Each front corner of our mobile robot has a sensor that watches for stairs. Your part holds and aims it.

Datum: a point on top of the steel floor plate, which lies 74 mm above the floor. Forward is the way the sensor looks. The plate ends 24 mm ahead of the datum and runs on well behind it.

The sensor's axis must point 28° below level. It passes through a point 12 mm ahead of the datum and 113 mm above the plate, and so meets the floor about 360 mm ahead of the datum. The sensor has an M18 × 1 barrel 30 mm long, a 24 mm collar in front and a nut 24 mm across flats. It weighs 22 g, the nut 8 g.

Expect jolts of 5 g. One degree of error moves the spot by 15 mm, so the aim must come from the part and not from adjustment. 1,000 a year.

Two bends can set the aim for good, so I choose a strip of 2 mm DC01, laser-cut, bent and powder-coated.

The foot runs 28 mm backward, where the plate has room, and takes two M4 screws 18 mm apart so that the bracket cannot turn. The web rises straight to 92 mm. There the tab leans 28° forward, which tips the sensor's axis 28° below level.

The 18.5 mm hole sits 24 mm up the tab. The nut's corners reach 14 mm from its centre, so the nut seats flat, clear of the bend. The tab ends 16 mm beyond the hole's centre and backs the whole collar. A width of 34 mm does the same sideways.

At 5 g, sensor and nut pull with 1.5 N at 113 mm, and the bracket's own 66 g above the foot with 3.2 N at about 62 mm. On a 34 × 2 mm section that is about 16 MPa, so the aim does not drift.

The part in build123d (millimetres):

```python
"""Sensor bracket. Aims a drop sensor ahead and down, along +y."""

import math
from itertools import pairwise
from build123d import *

def two(x, y):
    return [(-x, y), (x, y)]


def polar(r, angle):
    return r * math.cos(math.radians(angle)), r * math.sin(math.radians(angle))


CLEAR = {3: 3.4, 4: 4.5, 5: 5.5, 6: 6.6, 8: 9, 10: 11}  # ISO 273 clearance holes
SHEET = 2  # thickness of the sheet
DROP_DIP = 28
DROP_W, DROP_FOOT, DROP_KNEE, DROP_TAB, DROP_HOLE, DROP_FIX = 34, 28, 92, 40, 24, two(9, -19)
BARREL_D = 18


def folded(corners, t):
    """The section of a sheet of thickness t, bent with an inside radius of t, about its middle line."""
    points = [Vector(p) for p in corners]
    normals = [(b - a).normalized().rotate(Axis.Z, 90) for a, b in pairwise(points)]
    mitres = [normals[0], *[(m + n) / (1 + m.dot(n)) for m, n in pairwise(normals)], normals[-1]]
    with BuildSketch() as section:
        with BuildLine():
            Polyline(*[p - m * t / 2 for p, m in zip(points, mitres)], *[p + m * t / 2 for p, m in zip(points, mitres)][::-1], close=True)
        make_face()
        for p, mitre, (m, n) in zip(points[1:], mitres[1:], pairwise(normals)):
            inward = mitre * math.copysign(t / 2, m.cross(n).Z)
            fillet(section.vertices().sort_by_distance(p + inward)[0], t)
            fillet(section.vertices().sort_by_distance(p - inward)[0], 2 * t)
    return section.sketch


DROP_SEAT = Pos(0, 0, DROP_KNEE) * Rot(-90 - DROP_DIP, 0, 0) * Pos(0, -DROP_HOLE, SHEET / 2)  # on the bracket's tab, looking ahead and down

lean = polar(DROP_TAB, 90 - DROP_DIP)
with BuildPart() as bracket:
    extrude(Plane.YZ * folded([(-DROP_FOOT, SHEET / 2), (0, SHEET / 2), (0, DROP_KNEE), (lean[0], DROP_KNEE + lean[1])], SHEET), DROP_W / 2, both=True)
    with Locations([(x, y, SHEET) for x, y in DROP_FIX]):
        Hole(CLEAR[4] / 2, SHEET)
    with Locations(DROP_SEAT):
        Hole(BARREL_D / 2 + 0.25, SHEET)

result = bracket.part
```
